Four of these legs hold a drone's hub above its skids, which makes 6,000 a year. Each leans 19 degrees from vertical and sits in two 16 mm bores whose floors are 350 mm apart along its axis. The upper holder is 19 mm deep and is crossed fore and aft by an M2.5 screw 11 mm from its floor; the lower one only clamps. In a workshop each foot carries 122.5 N. On a smooth floor that load bends the leg, with a lever of 111 mm at the upper holder's mouth. Weight matters, as the legs fly.

The two seats settle the outside diameter and the length, 16 and 350 mm. The wall and the material are my choice. I take roll-wrapped carbon/epoxy tube with a 1 mm wall, with most of its fibres along the leg and the rest round it, against the squeeze of the holders. It is sawn to length and drilled across at 2.7 mm in a jig, 11 mm from one end, with the dust drawn off at both.

On a smooth floor the moment at the upper holder is 122.5 N × 111 mm, or 13.6 N m. On 166 mm³ that gives 82 MPa. Phenolic laminate, on which I allow 50 MPa, would with this wall be good for only about 75 N of the 122.5 N at each foot. With a 2 mm wall it would come to about 50 MPa with nothing in reserve, for 1.9 times the weight.

Hence the carbon/epoxy. On that I allow 200 MPa, 2.4 times the 82 MPa, and it weighs only about 1.15 times as much as phenolic with the same thin wall. Where the foot grips the floor and can't slide outward, the strut is almost purely compressed, at under 3 MPa. The cross hole lies inside the holder, away from the mouth where bending peaks.

CAD program (CadQuery, mm):

```python
"""Strut, drawn upside down: its upper end lies on z = 0. The cross hole takes the screw that pins it in its upper holder."""

import cadquery as cq

SCREW_HOLE = 2.7
STRUT_D = 16
STRUT_L = 350
TUBE_WALL = 1  # roll-wrapped carbon/epoxy, most fibres along the tube
SOCKET_PIN = 11


def tube(d, length):
    return cq.Workplane("XY").circle(d / 2).circle(d / 2 - TUBE_WALL).extrude(length)


screw_hole = (
    cq.Workplane("XZ", origin=(0, 0, SOCKET_PIN))
    .circle(SCREW_HOLE / 2)
    .extrude(STRUT_D, both=True)
)
strut = tube(STRUT_D, STRUT_L).cut(screw_hole)

result = strut
```
